Camera arms on an underwater vehicle are chains of hand-set finger hinges, and this part joins two hinges whose axes cross at right angles. At its near end it enters a three-finger fork, 15.2 mm wide, with 3.2 mm slots centred 3 mm either side of the middle; at its far end it receives two fingers of the matching pattern; all noses have a 7.5 mm radius, and each hinge is squeezed by an M5 thumbscrew, which at the far end screws into a dome nut 8 mm across flats that must not turn. In air it carries about 2 N up to 50 mm from the near hinge, along or across that hinge's axis, held by friction alone, and 120 are made a year for fresh water.

The hinge pattern fixes the ends, so my choices are the distance between them, the nut's seat and the way it is made. Crossed forks with a sunk hexagon suit powder printing in PA12, which also lets the prongs spring.

- The hinges are 33 mm apart. Gaps that reach 8.5 mm past the hinges' axes clear the mating noses by 1 mm at each end, and 16 mm of solid nylon remains between them.
- The two fingers are 3.2 mm thick and fill their slots, so little screw force is lost in closing play. Bevels on their noses lead them in.
- A 12.4 mm boss stands 2.5 mm out from the fork, with a hexagon 8.2 mm across flats and 3.5 mm deep. The dome nut is stuck there, so one hand can set the hinge.
- With the force along the hinge's axis, bending in the two fingers is 2 N × 50 mm / 51 mm³ = 2 MPa. Strength isn't the limit.

CAD program (build123d, mm):

```python
"""Link. Two fingers on a hinge along y at the origin, three on a hinge along z at the far end."""

from build123d import *

SIDES = (1, -1)  # the two faces of a finger
DOWN = (Align.CENTER, Align.CENTER, Align.MAX)
FINGER, FINGER_SLOT, FINGER_R, FORK, HINGE_HOLE = 3, 3.2, 7.5, 15.2, 5.3
LINK = 33
NUT_SEAT, NUT_SEAT_FLATS, NUT_BOSS, NUT_BOSS_D = 3.5, 8.2, 2.5, 12.4  # the dome nuts are stuck in their seats


def lying(centre, axis, across=None):
    """The place of a piece whose own z lies along axis, and its own x along across."""
    return Location(Plane(centre, x_dir=across or ((0, 1, 0) if axis[0] else (1, 0, 0)), z_dir=axis))


def finger_slots(reach):
    """The two slots of a three-finger fork, seen along the fingers' faces; the hinge's axis is y."""
    with BuildSketch() as slots:
        with GridLocations(0, 2 * FINGER, 1, 2):
            Rectangle(2 * reach, FINGER_SLOT)
    return slots.sketch


def finger_bevels():
    """Lead-in round the noses of two fingers that point to +x on a hinge along z. Printed fingers fill their slots: the prongs spring to take them."""
    with BuildPart() as bevels:
        with BuildSketch(Plane.YZ.rotated((0, 0, 180))):
            for z in (FINGER, -FINGER):
                for s in SIDES:
                    face = z + s * FINGER_SLOT / 2
                    Polygon(*[(FINGER_R - 1.2, face), (FINGER_R + 0.3, face), (FINGER_R + 0.3, face - s * 0.5)][::-s], align=None)
        revolve(axis=Axis.Z, revolution_arc=180)
    return bevels.part


def nut_seat(face):
    """The hexagon for a dome nut, sunk into a face whose z points out."""
    with BuildPart() as seat:
        with BuildSketch(face):
            RegularPolygon(NUT_SEAT_FLATS / 2, 6, major_radius=False)
        extrude(amount=-NUT_SEAT)
    return seat.part


with BuildPart() as link:
    with BuildSketch(Plane.XZ):
        Circle(FINGER_R)
        Rectangle(LINK / 2, 2 * FINGER_R, align=(Align.MIN, Align.CENTER))
        Circle(HINGE_HOLE / 2, mode=Mode.SUBTRACT)
    extrude(amount=FINGER + FINGER_SLOT / 2, both=True)
    Box(2 * FINGER_R + 2, 2 * FINGER - FINGER_SLOT, 2 * FINGER_R, mode=Mode.SUBTRACT)
    add(finger_bevels(), rotation=(90, 0, 180), mode=Mode.SUBTRACT)
    with BuildSketch():
        with Locations((LINK, 0)):
            Circle(FINGER_R)
            Rectangle(LINK - FINGER_R - 4, 2 * FINGER_R, align=(Align.MAX, Align.CENTER))
            Circle(HINGE_HOLE / 2, mode=Mode.SUBTRACT)
    extrude(amount=FORK / 2, both=True)
    extrude(Plane.XZ * Pos(LINK, 0) * finger_slots(FINGER_R + 1), FINGER_R, both=True, mode=Mode.SUBTRACT)
    with Locations((LINK, 0, -FORK / 2)):
        Cylinder(NUT_BOSS_D / 2, NUT_BOSS, align=DOWN)
    add(nut_seat(lying((LINK, 0, -FORK / 2 - NUT_BOSS), (0, 0, -1))), mode=Mode.SUBTRACT)

result = link.part
```
